This stem carries the moving contact of a 12 kV vacuum interrupter through a bellows. Heights are from the lower end cap's outer face, contacts open; closing lifts the stem 10 mm.

- Contact: back at 83, with a socket 12 wide and 3 deep; brazed.
- Bellows, 34 mm bore: ends at 56, under a 1 mm screen with a 26.1 mm hole. Both are brazed to the stem. Twisting would ruin the bellows.
- Plastic guide, from -3 to 20: a round bore with two flats, at its tightest 26.3 across and 23.3 between the flats.
- Current clamp: a conical bore, 26 mm at -17 and 20.3 at -33. A flexible copper band lies under it. An M12 stud passes through both, draws the clamp up, and ends at -5.
- 630 A; 25 kA for 4 s; contact force 2,400 N.
- 10,000 operations, 3,600 stems a year.

The guide allows a 26 mm stem with flats 23 mm apart, which leaves 0.13 mm a side at the tightest point. The flats keep the bellows from being twisted. They run up to 25, so they fill the whole guide in both end positions.

It is turned from oxygen-free copper, which gives off little gas in furnace and vacuum; then the flats are milled. The weakest section that carries the whole current is beside the M12 thread, 506 - 113 = 393 mm². That means 1.6 A/mm² at 630 A, and about 100 K of warming from 25 kA in 4 s.

The lower end is a cone, from 26 to 21 mm over 14 mm. Drawn into the clamp, it gives about 900 mm² of silvered contact without play. It ends 2 mm short of the band, so the cone seats first. The thread is 28 mm deep, 2 mm more than the stud needs.

A 36 mm collar backs screen and bellows for brazing. Above it the stem is 28 mm thick, and an 11.9 mm pilot centres the contact.

CAD program (build123d, mm):

```python
"""Moving stem. The bellows and its shield are brazed under the collar. The cone at its end wedges in the stem clamp."""

from math import radians, tan
from build123d import *

SIDES = (-1, 1)
CONTACT_T = 8
CONTACT_Z = 101
CONTACT_GAP = 10
STEM_D, STEM_FLATS, STEM_END, STEM_CONE, SHANK_D = 26, 23, -31, (21, 14), 28
BELLOWS_TOP = 56
STEM_FLATS_TOP = 25
MOVING_THREAD_L = 28
PILOT_D = 12
PILOT_L = 3
STEM_COLLAR = (36, 3)
SHIELD_T = 1
CUT = Mode.SUBTRACT
COUNTERSINK = 0.3
PITCH = {3: 0.5, 4: 0.7, 5: 0.8, 6: 1, 8: 1.25, 10: 1.5, 12: 1.75}
TAP_DRILL = {3: 2.5, 4: 3.3, 5: 4.2, 6: 5, 8: 6.8, 10: 8.5, 12: 10.2}


def outline(*corners):
    """A closed sketch through corners (u, v), or (u, v, fillet radius)."""
    area = sum(a[0] * b[1] - b[0] * a[1] for a, b in zip(corners, corners[1:] + corners[:1]))
    with BuildSketch() as sketch:
        Polygon(*[c[:2] for c in (corners if area > 0 else corners[::-1])], align=None)
        for u, v, radius in (c for c in corners if len(c) > 2):
            fillet(sketch.vertices().sort_by_distance((u, v, 0))[0], radius)
    return sketch.sketch


def rectangle(u0, u1, v0, v1, radius=0):
    return outline(*[(u, v, radius) if radius else (u, v) for u, v in ((u0, v0), (u1, v0), (u1, v1), (u0, v1))])


def pad(sketch, axis, start, end, mode=Mode.ADD):
    """Extrudes a sketch along an axis. Its u, v are y, z for X; x, z for Y; x, y for Z."""
    plane, way = {"X": (Plane.YZ.offset(start), (1, 0, 0)), "Y": (Plane.XZ.offset(-start), (0, 1, 0)), "Z": (Plane.XY.offset(start), (0, 0, 1))}[axis]
    extrude(plane.location * sketch, amount=end - start, dir=way, mode=mode)


def turn(sketch, mode=Mode.ADD, place=Location()):
    """Revolves a sketch of (radius, height) about the z axis of place."""
    revolve(place * Plane.XZ.location * sketch, Axis.Z.located(place), mode=mode)


def at(x=0, y=0, z=0, way="+Z", spin=0):
    """A place whose z axis points the given way. Lying down, a piece keeps its y axis upward."""
    z_dir, x_dir = {"+Z": ((0, 0, 1), (1, 0, 0)), "-Z": ((0, 0, -1), (1, 0, 0)), "+X": ((1, 0, 0), (0, 1, 0)),
                    "-X": ((-1, 0, 0), (0, -1, 0)), "+Y": ((0, 1, 0), (-1, 0, 0)), "-Y": ((0, -1, 0), (1, 0, 0))}[way]
    return Plane((x, y, z), x_dir, z_dir).location * Rot(0, 0, spin)


def tapped(d, length, *mouths, point=140):
    """Blind threads along the z axis of each mouth; the tap drill goes three pitches further."""
    r, core, floor = d / 2, TAP_DRILL[d] / 2, length + 3 * PITCH[d]
    for mouth in mouths:
        turn(outline((0, 0), (r + COUNTERSINK, 0), (r, COUNTERSINK), (r, length), (core, length), (core, floor), (0, floor + core / tan(radians(point / 2)))), CUT, mouth)


def contact_pilot(seat, way):
    """The spigot of a stem that centres its contact for brazing."""
    r, tip = PILOT_D / 2 - 0.05, seat + way * (PILOT_L - 0.1)
    return (r, seat), (r, tip - way * 0.5), (r - 0.5, tip), (0, tip)


seat, shoulder, r, neck = CONTACT_Z - CONTACT_GAP - CONTACT_T, BELLOWS_TOP + SHIELD_T, STEM_D / 2, SHANK_D / 2
collar, collar_top = STEM_COLLAR[0] / 2, shoulder + STEM_COLLAR[1]
with BuildPart() as p:
    turn(outline((0, STEM_END), (STEM_CONE[0] / 2, STEM_END), (r, STEM_END + STEM_CONE[1]), (r, shoulder), (collar, shoulder), (collar, collar_top),
                 (neck, collar_top + collar - neck), (neck, seat), *contact_pilot(seat, 1)))
    for s in SIDES:
        pad(rectangle(-STEM_D, STEM_D, s * STEM_FLATS / 2, s * STEM_D), "Z", STEM_END, STEM_FLATS_TOP, CUT)
    tapped(12, MOVING_THREAD_L, at(z=STEM_END))

result = p.part
```
